- Joins a drone's crossbar to a sloping landing leg. One pattern has to serve both ends of the bar.
- Datum: the point where the two axes cross; x runs along the bar, outward.
- Leg: 18 mm tube, leaning 18.7° from square to the bar, its top inward, in the plane of both axes. It has one 4.5 mm cross hole, square to the leg and 4.5 mm up it from the datum. An M4 × 25 bolt with a 1.5 mm saddle washer comes through from the outside.
- Bar: 14 mm tube, 1.5 mm wall, ending at x = -23. A 3.4 mm cross hole at x = -31 takes an M3 × 25 screw and nut.
- Loads in a hard landing: about 130 N pull along the bar, and 1.5 N m of twist from the pumps that it carries.
- Spray mist and mud.
- 600 a year.

The part is a short plug between two tubes, so it is turned from 18 mm round 6061-T6, then milled and anodised.

The bar enters a 14.1 mm socket, 15 mm deep, with nearly 2 mm of wall. A 3.4 mm cross hole takes the M3 screw, which carries the twist: 1.5 N m across 14 mm is about 110 N.

The other end is coped to the leg's 18 mm diameter at the 18.7° lean. The leg seats in this hollow, which keeps the end from turning. The M4 bolt draws it in and carries the 130 N. Its thread is tapped 8.5 mm deep, of which the bolt fills 5.5 mm.

That hole runs at a slant through the plug. Because the bolt sits 4.5 mm up the leg, the hole stays within about 2 mm of the plug's axis and ends short of the socket. The part is symmetrical about the plane of both tubes, so turned round it fits the other leg.

The part in CadQuery (millimetres):

```python
"""Crossbar end. Coped to the leg, and drawn against it by a bolt through the leg."""

import math
import cadquery as cq

CLEAR = {3: 3.4, 4: 4.5, 5: 5.5}  # clearance holes
PITCH = {2.5: 0.45, 3: 0.5, 4: 0.7, 5: 0.8, 6: 1}
LEAD_IN = 0.4
LEG_D = 18
LEG_XY = 142
LEG_TOP = 499
KNEE_Z = 407
SKID_XY = 282
FOOT_D = 34
SKID_Z = FOOT_D / 2
BAR_D = 14
BAR_END_D, BAR_END_L, BAR_END_SOCKET, BAR_END_TIP, BAR_END_PIN = 18, 38, 15, -6, -31  # x from the leg's axis
SKID_PATH = [(LEG_XY, -LEG_XY, LEG_TOP), (LEG_XY, -LEG_XY, KNEE_Z), (SKID_XY, -SKID_XY, SKID_Z), (SKID_XY, SKID_XY, SKID_Z), (LEG_XY, LEG_XY, KNEE_Z), (LEG_XY, LEG_XY, LEG_TOP)]
LEG_WAY = (cq.Vector(SKID_PATH[1]) - cq.Vector(SKID_PATH[2])).normalized()  # up the front right leg
LEG_LEAN = math.asin(-LEG_WAY.x)  # from square to the crossbar, in radians
BAR_END_TAP = (8.5, 10.5)  # tapped, drilled
LEG_BOLT_RISE = 4.5  # the bolt that holds the crossbar's end lies this far up the leg
BAR_END_BORE = BAR_D + 0.1

leg = cq.Plane(
    origin=(0, 0, 0),
    xDir=(math.cos(LEG_LEAN), 0, math.sin(LEG_LEAN)),
    normal=(-math.sin(LEG_LEAN), 0, math.cos(LEG_LEAN)),
)
bolt = cq.Plane(
    origin=leg.toWorldCoords((LEG_D / 2, 0, LEG_BOLT_RISE)),
    xDir=leg.zDir,
    normal=leg.xDir,
)

# the socket for the bar
end = (
    cq.Workplane("YZ", origin=(-BAR_END_L, 0, 0))
    .circle(BAR_END_D / 2)
    .extrude(BAR_END_L + BAR_END_TIP)
    .faces("<X")
    .chamfer(0.5)
    .faces("<X")
    .workplane()
    .hole(BAR_END_BORE, BAR_END_SOCKET)
    .faces("<X")
    .edges(cq.selectors.RadiusNthSelector(0))
    .chamfer(LEAD_IN)
)

# the cope, and the bolt's hole
end = end.cut(cq.Workplane(leg).circle(LEG_D / 2).extrude(30, both=True))
for d, depth in zip((4, 4 - PITCH[4]), BAR_END_TAP):
    end = end.cut(cq.Workplane(bolt).circle(d / 2).extrude(-(LEG_D + depth)))

# the pin's hole
end = end.cut(
    cq.Workplane("XZ")
    .center(BAR_END_PIN, 0)
    .circle(CLEAR[3] / 2)
    .extrude(BAR_END_D, both=True)
)

result = end
```
